- The folding arm between a truck's steering base and its handle. A person pulls on the handle with up to 400 N, 374 mm above the fold axis.
- Datum: fold axis; z runs up the arm, y toward the truck.
- Hinge: a 16 mm pin between two ears whose inner faces are 93.2 mm apart. Flanged bushes of 20 mm outside diameter go into the arm.
- It folds through 90°. A 10 mm stop pin is fixed to the ears at y = 33, z = 33 with the arm up.
- A gas spring runs inside, from a foot on the base at (-30, -24) to an 8 mm pin at (10, 148).
- A printed head plugs into the top end, from z = 172; M5 screws at x = ±21, z = 88 and 184 hold head and rear cover.
- An angle sensor sits inside the left wall on M4 screws, at z = ±22.
- 20 a year.

400 N at 374 mm makes 150 N m at the hinge. A channel bent from one sheet resists that, encloses the gas spring, and forms both hinge cheeks without a weld. It is 4.76 mm S355, 84 mm wide outside and 60 mm deep, which leaves 4.6 mm each side for the bush flanges.

Below z = 74 the front web is cut away, since the spring's foot stays with the base while the arm folds round it. The cheeks that remain are 46 mm deep. At the 20 mm bush holes they see about 64 MPa.

The cheeks run 42 mm below the axis. With the arm up, their rear edge rests on the stop pin above the hinge; folded by 90°, the tail meets the same pin. One pin thus sets both ends of travel.

The spring's pin hole is reamed 0.02 mm under size through both walls, so the pin holds itself. Edges are broken, as hands touch them.

The model, in CadQuery:

```python
"""Tiller arm. A channel whose flanges run on past the web as the cheeks of the hinge; z = 0 is the hinge's axis."""

import cadquery as cq

STRIP = 4.76
CLEAR = {3: 3.4, 4: 4.5, 5: 5.5, 6: 6.6, 8: 9, 10: 11, 12: 13.5, 16: 17.5}
PIN_GRIP = 0.02  # a hole is reamed so much under a pin that nothing else retains
EDGE_BREAK = 0.3  # on the cut edges that a hand meets


def pair(u, v):
    return [(-u, v), (u, v)]


FOLD_SENSOR_BOLTS = [(0, -22), (0, 22)]
ARM_HALF = 42
ARM_FRONT = -32
ARM_BACK = 28
ARM_BOTTOM = -42
ARM_L = 198
ARM_R = 6
WEB_Z = 74
GAS_EYE = (10, 148)
ARM_BOLTS = pair(21, 88)
STEM_BOLTS = pair(21, 184)


def block(half, front, r):
    """A full-length block from front to the arm's back, with its two front corners rounded."""
    return (
        cq.Workplane("XY", origin=(0, front, ARM_BOTTOM))
        .box(2 * half, ARM_BACK - front, ARM_L - ARM_BOTTOM, centered=(True, False, False))
        .edges("|Z and <Y")
        .fillet(r)
    )


def is_cut_edge(edge):
    """True for the sheet's outline, not for the edges across its thickness or the lines where a bend begins."""
    across = abs(edge.Length() - STRIP) < 0.001
    box = edge.BoundingBox()
    bend_line = edge.geomType() == "LINE" and box.zlen > 1 and edge.Center().y < -20
    return not across and not bend_line


# The bent channel
part = block(ARM_HALF, ARM_FRONT, ARM_R + STRIP).cut(
    block(ARM_HALF - STRIP, ARM_FRONT + STRIP, ARM_R)
)

# The web stops short of the hinge; the flanges run on as cheeks
part = part.cut(
    cq.Workplane("YZ")
    .polyline([(-50, -50), (5, -50), (-18, -25), (-18, WEB_Z), (-50, WEB_Z)])
    .close()
    .extrude(ARM_HALF, both=True)
)

part = part.edges().filter(is_cut_edge).chamfer(EDGE_BREAK)

# Holes through the flanges
part = part.cut(cq.Workplane("YZ").circle(20 / 2).extrude(ARM_HALF, both=True))
part = part.cut(
    cq.Workplane("YZ").pushPoints([GAS_EYE]).circle((8 - PIN_GRIP) / 2).extrude(ARM_HALF, both=True)
)
part = part.cut(
    cq.Workplane("YZ").pushPoints(FOLD_SENSOR_BOLTS).circle(CLEAR[4] / 2).extrude(-ARM_HALF)
)

# Holes through the web
part = part.cut(
    cq.Workplane("XZ").pushPoints(ARM_BOLTS + STEM_BOLTS).circle(CLEAR[5] / 2).extrude(-ARM_FRONT)
)

result = part
```
